A small finger latch holds a drone's folding arm open, and it needs a pivot. The latch is 8 mm thick with a 4.1 mm hole. It swings 14° in a slot 8.3 mm wide, cut in the middle of an aluminium nose 12 mm wide. The nose has a 4 mm H7 hole straight through, with both ends open. Taking the nose's middle as datum, its faces are at +6 and -6 mm.

The arm's weight pulls on the latch with 60 N, and a 3 g landing raises that to about 180 N. The pin has to stay in through vibration, yet come out in the workshop when a latch is changed. It lives outdoors in rain and dust. We build 1,200 a year.

At 180 N the pin is in double shear: 90 N on 12.4 mm², or 7 MPa. Bending between the thin cheeks matters more. It comes to about 0.28 N m, or 45 MPa on a 4 mm pin, so the size the hole sets is ample.

I turn it from 6 mm bar in 420 stainless, then have it hardened, tempered low and passivated. So treated it stands the rain; left soft, or in salt air, it rusts. The shank is 3.97 mm, so it slides into the H7 hole by hand. A head 5.5 mm across and 1.5 mm thick stops it on one side. On the other, a 3.2 mm groove takes a standard E-clip, which pulls off for service. The groove starts 12.15 mm from the head and is 0.05 mm wider than the clip, so the pin has up to 0.2 mm of end play and never squeezes the nose on the latch. A chamfered end leads it through the three holes.

The model, in OpenSCAD:

```openscad
// Latch pin. Z runs along it, head up: z = 0 is the head's underside, on the nose's face at +6, so the nose's middle is at z = -6.

$fn = 96;

NOSE_HALF = 6;
LATCH_PIN = 4;
E_CLIP = [3.2, 7, 0.6];  // DIN 6799: groove, outside, thickness
PIN_END_PLAY = 0.15;  // up to the groove; the clip's room in the groove adds 0.05

// A headed pin that hangs from z = 0, with the groove for its E-clip.
module pin(d, head, grip) {
    groove = E_CLIP[0];
    thick = E_CLIP[2];
    r = d / 2 - 0.015;
    near = -grip - PIN_END_PLAY;
    far = near - thick - 0.05;

    rotate_extrude()
        polygon([
            [0, 1.5],
            [head / 2 - 0.4, 1.5],
            [head / 2, 1.1],
            [head / 2, 0],
            [r, 0],
            [r, near],
            [groove / 2, near],
            [groove / 2, far],
            [r, far],
            [r, far - 0.85],
            [d / 2 - 0.5, far - 1.35],
            [0, far - 1.35]
        ]);
}

pin(LATCH_PIN, 5.5, 2 * NOSE_HALF);
```
